- Purpose: keep an upright blank guide from bending when an operator bumps a bundle of cardboard into it.
- The guide is a stainless strip, 50 mm wide and 2.28 mm thick, that stands 320 mm above a flat stainless foot.
- Datum: the corner where the guide's back meets the foot. The foot runs 54.7 mm back from there.
- A clamp lever's hub is 34.7 mm behind the guide and 55 mm to one side; hands reach it often.
- Knock: 100 N at the guide's top, pushing it backward.
- The blanks touch only the guide's front.
- 100 a year.

On its own the strip can't take the knock: 100 N x 320 mm on 43.3 mm³ is 740 MPa, more than three times the yield of 304. It needs depth behind it.

A rib of 4.76 mm sheet, set on edge along the guide's middle, gives that. It is 22 mm deep at the foot and tapers to 6 mm at the top, since the bending fades upward. Taken alone, without the strip's help, it sees 84 MPa at the foot and about 122 MPa at its worst, some 230 mm up. Yield is 205 MPa.

It ends at 300 mm, with its rear corner rounded over the last 3 mm. Even counted from there, the last 23 mm of strip carries itself at 53 MPa.

It is 304, like the two pieces that it is welded to, and a laser-cut outline with its free edges broken. With 22 mm of depth it also stays clear of the clamp's hub.

Left as the laser cuts it, with sharp edges and a square top rear corner, it could cut a hand that reaches for the clamp. So that corner has a 3 mm radius, and all edges that stay free after welding are broken by 0.5 mm.

CAD program (CadQuery, mm):

```python
"""Guide rib."""

import cadquery as cq

THIN = 4.76

# stiffens a middle guide against the knocks of loading
rib = (
    cq.Workplane("XZ")
    .workplane(offset=-THIN / 2)
    .polyline([(0, 0), (0, 300), (-6, 300), (-22, 0)])
    .close()
    .extrude(THIN)
    .edges(cq.selectors.NearestToPointSelector((-6, 0, 300)))
    .fillet(3)
)

# hands pass the edges that stay free after welding
rib = (
    rib.faces("<Y or >Y")
    .edges()
    .filter(lambda e: e.Center().x < -0.1 and e.Center().z > 0.1)
    .chamfer(0.5)
)

result = rib
```
